Compressed air enters a 10 ml syringe barrel through this cap, which stays on the robot while barrels come and go.

Datum: the barrel's axis; z = 0 where the cap meets the valve body above it.
- Valve body: M8 thread, 11 deep, around the air outlet; sealed with thread sealant.
- A block with a 23 mm bore surrounds the cap from z = 0 down to -13 and has to be centred on it.
- Barrel: 15.6 bore, its top at z -5.5; it is pushed on from below by hand.
- A rubber washer, 15 x 20 x 3, lies between cap and barrel, squeezed by 0.5, and must stay on the cap.
- Seal: O-ring 12 x 2.
- Air 0.5 MPa, switched at every shot.
- 600 a year.

All the working faces are round and share one axis, so the cap is turned from 6061 in one piece. Only the two spanner flats, 19 apart, are milled.

From the top: an M8 stud 9 long with a relief at its root, so that the flange seats flat; a flange 3 thick and 22.95 across, which centres the 23 mm bore; and a plug 15.4 across for the barrel. The washer's 15 mm hole grips the plug, so it stays when the barrel is taken off.

The groove is 12.4 across, which leaves the O-ring 1.6 mm of height for its 2 mm: a squeeze of 20 %. It lies 4 mm inside the barrel, past the rim. Below it the nose drops to 14.6 and tapers, so that a barrel finds its way on by hand. A 3 mm hole carries the air through. The air in the barrel pushes the cap up with 96 N, against the valve body, so the flange carries this and not the M8 thread.

The model, in CadQuery:

```python
"""Air cap. Screwed into the valve body with thread sealant; its O-ring shuts the barrel. z = 0 is the top of its flange"""

import cadquery as cq

LEAD_IN = 0.5
BLOCK_BORE = 23
CAP_FLANGE, CAP_FLATS, CAP_PLUG, CAP_NOSE, CAP_GROOVE, CAP_STUD, CAP_RELIEF, CAP_BORE = 3, 19, (15.4, 12.5), 14.6, (12.4, 2.65, 6.5), (8, 9), (6.2, 2), 3
SLIP = 0.05  # taken off a shaft that slides into its bore

plug, groove, stud, relief, flange = CAP_PLUG[0] / 2, CAP_GROOVE[0] / 2, CAP_STUD[0] / 2, CAP_RELIEF[0] / 2, (BLOCK_BORE - SLIP) / 2
nose, tip, seal = CAP_NOSE / 2, -CAP_FLANGE - CAP_PLUG[1], -CAP_FLANGE - CAP_GROOVE[2]
cap = (
    cq.Workplane("XZ")
    .polyline([
        (CAP_BORE / 2, tip), (nose - 0.6, tip), (nose, tip + 1.5), (nose, seal - CAP_GROOVE[1]), (groove, seal - CAP_GROOVE[1]), (groove, seal), (plug, seal), (plug, -CAP_FLANGE),
        (flange - LEAD_IN, -CAP_FLANGE), (flange, LEAD_IN - CAP_FLANGE), (flange, 0), (relief, 0), (relief, CAP_RELIEF[1]), (stud, CAP_RELIEF[1]),
        (stud, CAP_STUD[1] - 0.8), (stud - 0.8, CAP_STUD[1]), (CAP_BORE / 2, CAP_STUD[1]),
    ])
    .close()
    .revolve(360, (0, 0, 0), (0, 1, 0))
)
flats = (
    cq.Workplane("XY")
    .pushPoints([(s * (CAP_FLATS + 4) / 2, 0) for s in (-1, 1)])
    .rect(4, BLOCK_BORE)
    .extrude(-CAP_FLANGE)
)
cap = cap.cut(flats)  # spanner flats

result = cap
```
